Visitors should read a loose letter T from several metres away as it rides in an open, clear box. The box measures 92 × 106 mm inside, and its walls end 49 mm above the floor. The T shares the box with two other letters, so its foot must stay small. It should stand on its own foot or lean back on a wall's edge, and be at least 65 mm tall. Because the box hangs from its axle and tips easily, the letter may weigh 15 g at most. Five a year are wanted, and no money is available for moulds.

A T is top-heavy by nature, so the weight limit shapes it more than strength does. It is 75 mm tall and 58 mm wide, with a 14 mm stem and a 13 mm bar. The bar sits wholly above the 49 mm walls, in plain sight. The depth of 30 mm gives the stem a foot of 14 × 30 mm to stand on, which leaves most of the floor free.

As a solid block it would weigh about 51 g. Printed in black ABS with a closed 0.9 mm skin, it comes to about 13 g with its ribs. There are five ribs across the stem and four across the bar, about 12 mm apart, and they support the face that is printed last. The back is one flat plane, so the letter can lean steadily on a wall's edge.

The model, in build123d:

```python
"""Letter T."""

from build123d import *

LETTER_H = 75
LETTER_D = 30
STEM_W = 14
BAR_H = 13
T_W = 58
LETTER_WALL, RIB_PITCH = 0.9, 12  # nearly hollow, so that the loaded box still hangs under its axle


def block(outline, *strokes):
    """A letter: a closed skin, with ribs across each stroke that carry its face."""
    with BuildPart() as letter:
        extrude(outline, amount=-LETTER_D)
        with BuildSketch(Plane.XY.offset(-LETTER_WALL)):
            add(outline)
            offset(amount=-LETTER_WALL, kind=Kind.INTERSECTION)
            for stroke in strokes:
                cells = round(stroke.length / RIB_PITCH)
                with Locations(*[Pos(stroke @ (k / cells)) * Rot(0, 0, stroke.tangent_angle_at(k / cells)) for k in range(1, cells)]):
                    Rectangle(LETTER_WALL, BAR_H, mode=Mode.SUBTRACT)
        extrude(amount=2 * LETTER_WALL - LETTER_D, mode=Mode.SUBTRACT)
    return letter.part


def barred_letter(width, *heights):
    with BuildSketch() as outline:
        Rectangle(STEM_W, LETTER_H, align=(Align.CENTER, Align.MIN))
        with Locations(*[(0, y) for y in heights]):
            Rectangle(width, BAR_H)
    stem = Line((0, LETTER_WALL / 2), (0, LETTER_H - LETTER_WALL / 2))
    return block(outline.sketch, stem, *[Line((-width / 2, y), (width / 2, y)) for y in heights])


result = barred_letter(T_W, LETTER_H - BAR_H / 2)
```
